This is a blade for the anticlockwise rotors (seen from above) of a toy drone that folds. Two blades hinge on each rotor hub. Sizes in mm from the hinge pin's axis, with z 0 midway between hub and cap.
1. Pin 3 across, 7 from the rotor's axis. Hub and cap leave a gap from z -1.1 to 1.1, in which a post 4.5 across stands on the rotor's axis.
2. Hub and cap are 7.4 wide, with round ends about two pins 14 apart. The cap reaches up to z 2.6. Swing 110° each way from straight out.
3. Spin alone must throw the blade out.
4. Lift 0.13 N at 6,600 rpm; bear 8,450 rpm.
5. With the blade out, the drone's body is 57 from the pin. The arm below reaches z -6, and z -4.7 close to the rotor's axis.
6. It may hit fingers and furniture: it must not splinter or cut.
7. 800,000 a year.

Hitting things decides the material: PP bends and springs back where a stiffer plastic would splinter. The edges are 0.6 mm thick and the tip's corners are rounded.

The blade is 49.4 mm long, most of the room there is, because a large rotor hovers on less power. It is widest, 14.5 mm, at 15 mm from the pin. Its pitch falls from 20° there to 11° at the tip, where the air arrives faster.

The eye is 2 mm thick in a 2.2 mm gap, and its bore is 3.2 mm on a 3 mm pin, so spin swings it out freely. At 8,450 rpm about half a gram, 27 mm from the rotor's axis, pulls with some 11 N. The eye has 2 × 1.7 × 2 = 6.8 mm² beside the bore, so the stress is under 2 MPa.

A raised rim stiffens the root. It starts 5.3 mm from the pin, which clears the cap at full swing.

CAD program (FreeCAD, mm):

```python
"""Rotor blade B."""

import math
import FreeCAD as App
import Part
from FreeCAD import Vector

EYE_T = 2
PIN_D = 3
EYE_R = 3.3
BLADE_L = 49.5
BLADE = [(3.6, 4.2, -4.4, 0, 1.4, 0), (7, 5.6, -6.4, 9, 1.3, 0.2), (11, 6.3, -7.8, 18, 1.15, 0.55), (15, 6.4, -8.1, 20, 1.1, 0.65),
         (32, 5.4, -6, 14.5, 1.0, 0.55), (BLADE_L, 4.3, -3.9, 11, 0.9, 0.35)]
BLADE_SPANS = BLADE[:4], BLADE[3:]  # the root flares out, the rest tapers
BLADE_EDGE, BLADE_RIM_FROM, BLADE_RIM_H = 0.6, 5.3, 0.6


def tan(degrees):
    return math.tan(math.radians(degrees))


def chord(row, lift):
    """Leading edge, middle and trailing edge of a blade's section: its camber line (0), back (1) or face (-1)."""
    x, lead, trail, pitch, thick, camber = row
    middle = (lead + trail) / 2
    return [Vector(x, y, y * tan(pitch) + rise - camber / 2)
            for y, rise in ((lead, lift * BLADE_EDGE / 2), (middle, camber + lift * thick / 2), (trail, lift * BLADE_EDGE / 2))]


def blade_section(row):
    back, face = chord(row, 1), chord(row, -1)
    return Part.Wire([Part.Arc(*back).toShape(), Part.LineSegment(back[2], face[2]).toShape(),
                      Part.Arc(*face[::-1]).toShape(), Part.LineSegment(face[0], back[0]).toShape()])


def polyline(points, z):
    return Part.makePolygon([Vector(x, y, z) for x, y in points])


def rounded_prism(wire, height, radius, x_from):
    """Upright prism on a flat outline, its corners beyond x_from rounded."""
    prism = Part.Face(wire).extrude(Vector(0, 0, height))
    corners = [e for e in prism.Edges if e.BoundBox.ZLength > height / 2 and e.CenterOfMass.x > x_from]
    return prism.makeFillet(radius, corners)


def make_blade_b():
    """Blade of the anticlockwise rotors, about its pin: a twisted, cambered aerofoil on a flat eye."""
    root, rest = [Part.makeLoft([blade_section(row) for row in span], True, False, False, 8) for span in BLADE_SPANS]
    blade = root.fuse(rest).removeSplitter()

    # rounded corners at the tip
    outline = polyline([(0, -12), (BLADE_L - 12, -12), (BLADE_L - 2, -4.6), (BLADE_L - 0.1, -3.5), (BLADE_L - 0.1, 3.9), (BLADE_L - 2, 5),
                        (BLADE_L - 12, 12), (0, 12), (0, -12)], -4)
    blade = blade.common(rounded_prism(outline, 8, 1.2, BLADE_L - 1))

    # the eye runs out into the blade as a rounded tongue
    z = -EYE_T / 2
    tongue = polyline([(0, -EYE_R), (BLADE_RIM_FROM, -3.5), (10.4, -1.3), (10.4, 1.3), (BLADE_RIM_FROM, 3.5), (0, EYE_R)], z)
    eye = Part.Arc(Vector(0, EYE_R, z), Vector(-EYE_R, 0, z), Vector(0, -EYE_R, z)).toShape()
    outline = Part.Wire(tongue.Edges + [eye])
    blade = blade.fuse(rounded_prism(outline, EYE_T + BLADE_RIM_H, 1.7, 10)).removeSplitter()

    # its raised rim stays clear of the hub's cap at full swing
    blade = blade.cut(Part.makeBox(BLADE_RIM_FROM + EYE_R, 7, BLADE_RIM_H, Vector(-EYE_R, -3.5, EYE_T / 2)))

    outline = polyline([(3.9, -2.8), (9.3, -0.55), (9.3, 0.55), (3.9, 2.8), (3.9, -2.8)], EYE_T / 2 - 0.3)
    blade = blade.cut(rounded_prism(outline, BLADE_RIM_H + 0.3, 0.7, 0))

    blade = blade.cut(Part.makeCylinder(PIN_D / 2 + 0.1, 8, Vector(0, 0, -4)))
    return blade.removeSplitter()


result = make_blade_b()
Part.show(result)
```
